In each pole of a 250 A circuit breaker, this part carries the current from the supply cable's lugs to the fixed contact. Distances run inward from its outer end, on the pole's centreline. Two M10 lug bolts sit at 12.5 mm, 25 mm apart. From 27 to 34 mm it lies in a moulded slot, 50.4 mm wide at the bottom. Two M5 screws, 34 mm apart at 37.5 mm, come up from below and reach 4.3 mm above the seats. On top it carries a steel arc runner, 10 mm wide at 51.3 mm and 20 mm wide at 36.3 mm, and a silver contact, 10 wide x 12 long, centred at 57.5 mm. Chute walls stand 56 mm apart, and a cross wall begins at 68.7 mm. The cable has 120 mm² of copper; 60,000 conductors are needed a year.

A flat bar does the whole job, so I blank it from 5 mm copper strip and fold nothing.

- **Thickness:** 5 mm takes the M5 thread directly. The screws end 0.7 mm below the top face, clear of whatever is brazed there.
- **Pad:** 50 mm wide, with about 0.2 mm free on each side at the slot's bottom, so the slot takes the twist when lugs are tightened. The lug holes are 10.5 mm.
- **Neck:** between 44.5 and 51.5 mm from the end the bar narrows to 24 mm. That leaves 24 x 5 = 120 mm², equal to the cable, at 250 / 120 = 2.1 A/mm².
- **Inner end:** at 64.5 mm, 1 mm past the contact, which gives the braze a full seat.

The screw holes are drilled and tapped after blanking. Silver plating follows the brazing, so the heat does not spoil it.

The part in FreeCAD (millimetres):

```python
"""Line conductor. Its outer end is at y = 109.5, from where the brief's distances run toward -y; its underside is at z = 0."""

import FreeCAD as App
import Part
from FreeCAD import Vector

PAD_W, PAD_END, PAD_HOLE, PAD_EDGE, COPPER_T = 50, 109.5, 10.5, 12.5, 5
LINE_SCREW, SHOULDER_U, LINE_END, LINE_W = (17, 72), 65, 45, 24
TIP_U = 52
TIP_L = 12


def outline(*corners):
    """A plate on a polygon; a corner's third number is its radius."""
    points = [Vector(x, y, 0) for x, y, radius in corners]
    plate = Part.Face(Part.makePolygon(points + points[:1])).extrude(Vector(0, 0, COPPER_T))
    for x, y, radius in corners:
        middle = Vector(x, y, COPPER_T / 2)
        edges = [e for e in plate.Edges if e.CenterOfMass.distanceToPoint(middle) < 0.01]
        plate = plate.makeFillet(radius, edges)
    return plate


def holes(d, *places):
    return [Part.makeCylinder(d / 2, COPPER_T, Vector(x, y, 0)) for x, y in places]


def conductor(screw, *side):
    """A terminal pad toward +y, tapped for two screws, and the half outline of what lies inside the case."""
    side = [(PAD_W / 2, PAD_END, 2), *side]
    bar = outline(*side, *[(-x, y, radius) for x, y, radius in reversed(side)])
    bar = bar.cut(holes(PAD_HOLE, *[(s * PAD_EDGE, PAD_END - PAD_EDGE) for s in (-1, 1)]))
    return bar.cut(holes(5, *[(s * screw[0], screw[1]) for s in (-1, 1)]))


result = conductor(LINE_SCREW, (PAD_W / 2, SHOULDER_U, 3), (LINE_W / 2, TIP_U + TIP_L / 2, 3), (LINE_W / 2, LINE_END, 3))
Part.show(result)
```
